One spring has to work two see-saw pawls and also press a thumb slide up against its cover. Distances run along the tool from the middle between the pawls, heights from the axis.

- The slide's underside is flat, 31 x 6.2 mm, at height 9.4. It has two 1.4 mm pegs, 3 mm apart across the tool, for the spring.
- The pawls' tops lie at 6.8. They rock about lines at 16 on either side. Pressed inside its line a pawl engages; outside, it lifts.
- Each pawl's tail reaches to 19.1 and is forked: 7.2 mm wide, with a 4.2 mm gap.
- Slide centred: both engage. Slide moved 4.6 mm either way: the pawl on that side lifts.
- About 2 N on each pawl. The window is 11.6 mm wide.
- It is pressed nearly flat once, at assembly, and must not set.
- 10,000 a year, greased.

The reach settles the function. Each tip bears 14 mm from the middle, 2 mm inside the pivot lines, so a centred slide engages both pawls. Moved 4.6 mm, one tip lands 2.6 mm outside its line, on the tail, and lifts that pawl. The other moves further in.

At 8 mm wide the leaf spans the fork and presses on both tines. Lips 1.2 mm long turn up at the ends, so the tips ride over the ears' edges and don't dig in.

It is C45 strip, 0.2 mm thick, formed soft and then hardened. Each arm leaves the slide in one arc of 28 mm radius, which spreads the bending when the leaf is pressed down. I estimate 0.55 % strain at assembly, to be tested.

The shape is as fitted, with the arms at 21.3 and 18.8 degrees. Free, they stand at 29, and the difference is the preload. Two 1.5 mm holes take the pegs.

The model, in FreeCAD:

```python
"""Selector leaf."""

from math import cos, radians, sin, tan
import FreeCAD as App
import Part
from FreeCAD import Vector

PLAY = 0.1
PIVOT_AT = 16
PEG_D = 1.4
PEG_PITCH = 3
LEAF_T, LEAF_W, LEAF_KNEE, LEAF_REACH, LEAF_R = 0.2, 8, 6.8, PIVOT_AT - 2, 28
LEAF_SITS = {-1: 21.3, 1: 18.8}
LIP_L, LIP_BEND, LIP_R = 1.2, 35, 1


def polar(radius, angle):
    return Vector(radius * cos(radians(angle)), 0, radius * sin(radians(angle)))


def face_points(points, radii, offset):
    """Ends of the lines and arcs, and middles of the arcs, along one face of the strip, offset from its centreline."""
    runs = [(b - a).normalize() for a, b in zip(points, points[1:])]
    shifts = [Vector(-d.z, 0, d.x) * offset for d in runs]
    ends = [points[0] + shifts[0]]
    for i, r in enumerate(radii):
        half = runs[i].getAngle(runs[i + 1]) / 2
        setback = r * tan(half)
        corner = points[i + 1]
        inward = (runs[i + 1] - runs[i]).normalize()
        along = (runs[i] + runs[i + 1]).normalize()
        ends.append(corner - runs[i] * setback + shifts[i])
        ends.append(corner + inward * (r / cos(half) - r) + Vector(-along.z, 0, along.x) * offset)
        ends.append(corner + runs[i + 1] * setback + shifts[i + 1])
    return ends + [points[-1] + shifts[-1]]


# A bow with a turned-up lip on each pawl; it can be pressed flat without a set; z = 0 is its top
arms = []
for side, slope in LEAF_SITS.items():
    knee = Vector(LEAF_KNEE, 0, -LEAF_T / 2)
    tip = knee + Vector(1, 0, -tan(radians(slope))) * (LEAF_REACH - LEAF_KNEE)
    arms += [(side * p.x, p.z) for p in (knee, tip, tip + polar(LIP_L, LIP_BEND - slope))]

centreline = [Vector(x, -LEAF_W / 2, z) for x, z in sorted(arms)]
radii = [r + LEAF_T / 2 for r in (LIP_R, LEAF_R, LEAF_R, LIP_R)]
top = face_points(centreline, radii, LEAF_T / 2)
bottom = face_points(centreline, radii, -LEAF_T / 2)[::-1]

# Lines and tangent arcs alternate along each face; straight ends join the two
profile = []
for ends, following in ((top, bottom), (bottom, top)):
    for i in range(0, len(ends) - 1, 3):
        profile.append(Part.LineSegment(ends[i], ends[i + 1]).toShape())
        if i + 3 < len(ends):
            profile.append(Part.Arc(ends[i + 1], ends[i + 2], ends[i + 3]).toShape())
    profile.append(Part.LineSegment(ends[-1], following[0]).toShape())

leaf = Part.Face(Part.Wire(profile)).extrude(Vector(0, LEAF_W, 0))
pegs = [
    Part.makeCylinder((PEG_D + PLAY) / 2, 4 * LEAF_T, Vector(0, y, -2 * LEAF_T))
    for y in (-PEG_PITCH / 2, PEG_PITCH / 2)
]

result = leaf.cut(pegs)
Part.show(result)
```
